Every axis of a desktop router has two of these on its lead screw, facing opposite ways with a spring between them to remove play. One is pressed into a plastic body, and the other slides in a pocket of that body without turning.

- The screw is stainless, trapezoidal, 8 mm outside and 6.2 at the root, with 2 mm pitch and two starts.
- The spring is 10.6 mm inside and 12.6 outside. It slips over the sliding nut, pushes on it with 22 N and must stay centred.
- Thrust is up to 120 N, passed to the plastic in both directions.
- Torque on the nut is up to 0.25 N m.
- The plastic body is ABS, 21 mm wide where the nut sits, and needs at least 3 mm of wall at each side. Its seat for the pressed nut is bored 9.92 mm.
- It runs with a smear of grease, in dust.
- 30,000 a year.

Brass runs well on stainless steel and cuts fast, so C360 bar on a lathe suits 30,000 a year. One shape does both jobs.

The barrel is 10 mm across and 8.5 mm long. In one nut it is the press fit, and in the other it centres the spring with 0.3 mm of room all round. The 3.5 mm thick flange, 22 mm across, spreads the thrust over the plastic in one direction and gives the spring its shoulder. Two flats bring it down to 13 mm, which leaves 4 mm on each side of a 21 mm body and keys both nuts against turning, the sliding one in its pocket and the pressed one in a recess for its flange.

In the other direction the thrust, less the spring's 22 N, pulls the pressed nut out of its seat with 98 N, and only the barrel's grip holds it. A smooth barrel, at about 7 MPa on 267 mm² with a greasy friction of 0.1, would hold some 187 N when new, but only 93 N once the ABS has relaxed by half. So the barrel is knurled over its whole 8.5 mm, 10 mm across the crests: eight rings of teeth against the pull, and across them 20 straight grooves, 0.2 mm deep, which help the flats a little against turning: as only the crests bite, the grooves alone would hold less than 0.1 N m. Each ring slopes towards the barrel's end, to go in easily, and stands sharp and square towards the flange.

Seven of these square shoulders face the plastic, each with 23 mm of edge between the grooves. The crests are 0.04 mm larger than the seat all round. If half of that bites, the shoulders bear on 3.2 mm², and at the 40 MPa where ABS yields they hold 130 N. The other half still presses, and gives 47 N of friction after the ABS has relaxed: some 175 N in all. The knurl is rolled and the rings are turned before the bore is cut, as only 0.6 mm of brass is left between the rings and the thread.

The thread is 12 mm long, so six turns share the load. At about 18 mm² a turn, 120 N and the spring's 22 N make 1.3 MPa, low enough for slow wear. It is cut 0.2 mm larger than the screw at both crest and root; the spring takes up the play. The flange also has two 3.5 mm holes, 16 mm apart.

The model, in CadQuery:

```python
"""Lead nut."""

import math
import cadquery as cq

SCREW_D = 8
FLANK = 15
SCREW_PITCH = 2
SCREW_STARTS = 2
SCREW_LEAD = SCREW_PITCH * SCREW_STARTS
NUT_L = 12
NUT_CORE = 6.4
NUT_MAJOR = 8.2
NUT_FLAT = 0.8
NUT_BARREL = 10
NUT_RINGS = 8  # of teeth round the barrel, which hold it in the plastic
NUT_TOOTH = 0.3
KNURL_GROOVES = 20
KNURL_DEPTH = 0.2
NUT_FLANGE_D = 22
NUT_FLANGE_T = 3.5
NUT_FLATS = 13
NUT_HOLE = 3.5
NUT_HOLES = 16


def tan(degrees):
    return math.tan(math.radians(degrees))


def thread_grooves(floor, mouth, floor_width, length):
    """The grooves of both starts, as arcs of a third of a turn, between two radii. One passes through z = 0 on the x axis."""
    arcs, half = 3, floor_width / 2
    wide = half + abs(mouth - floor) * tan(FLANK)
    corners = [(floor, -half), (mouth, -wide), (mouth, wide), (floor, half)]
    helices = [
        cq.Wire.makeHelix(SCREW_LEAD, SCREW_LEAD / arcs, r, center=cq.Vector(0, 0, z)).Edges()[0]
        for r, z in corners
    ]
    sides = [cq.Face.makeRuledSurface(helices[i - 1], helices[i]) for i in range(len(helices))]
    start_face = cq.Face.makeFromWires(cq.Wire.makePolygon([cq.Vector(r, 0, z) for r, z in corners], close=True))
    end_face = start_face.moved(cq.Location((0, 0, SCREW_LEAD / arcs), (0, 0, 1), 360 / arcs))
    groove = cq.Solid.makeSolid(cq.Shell.makeShell(sides + [start_face, end_face]))
    steps = range(-arcs, math.ceil(length / SCREW_LEAD * arcs) + 1)
    return [
        groove.moved(cq.Location((0, 0, k * SCREW_LEAD / arcs), (0, 0, 1), 360 * (k / arcs + start / SCREW_STARTS)))
        for k in steps
        for start in range(SCREW_STARTS)
    ]


flange = (
    cq.Workplane("XY")
    .circle(NUT_FLANGE_D / 2)
    .extrude(NUT_FLANGE_T)
    .intersect(cq.Workplane("XY").rect(NUT_FLATS, 2 * NUT_FLANGE_D).extrude(NUT_FLANGE_T))
)

tooth = (NUT_L - NUT_FLANGE_T) / NUT_RINGS
profile = [(0, NUT_FLANGE_T)]
for k in range(NUT_RINGS):  # each ring is square towards the flange
    profile.append((NUT_BARREL / 2, NUT_FLANGE_T + k * tooth))
    profile.append((NUT_BARREL / 2 - NUT_TOOTH, NUT_FLANGE_T + (k + 1) * tooth))
profile.append((0, NUT_L))
barrel = cq.Workplane("XZ").polyline(profile).close().revolve(360, (0, 0), (0, 1))

# a straight knurl across the rings
knurl = (
    cq.Workplane("XY", origin=(0, 0, NUT_FLANGE_T))
    .polarArray(NUT_BARREL / 2, 180 / KNURL_GROOVES, 360, KNURL_GROOVES)
    .polygon(4, 2 * KNURL_DEPTH)
    .extrude(NUT_L - NUT_FLANGE_T)
)
core = cq.Workplane("XY").circle(NUT_CORE / 2).extrude(NUT_L).rotate((0, 0, 0), (0, 0, 1), 45)
holes = cq.Workplane("XY").rarray(1, NUT_HOLES, 1, 2).circle(NUT_HOLE / 2).extrude(NUT_FLANGE_T)

nut = flange.union(barrel).cut(knurl).cut(core)
grooves = thread_grooves(NUT_MAJOR / 2, NUT_CORE / 2 - 0.1, NUT_FLAT, NUT_L)
nut = cq.Workplane(obj=nut.val().cut(*grooves, tol=1e-5)).clean()

result = nut.cut(holes)
```
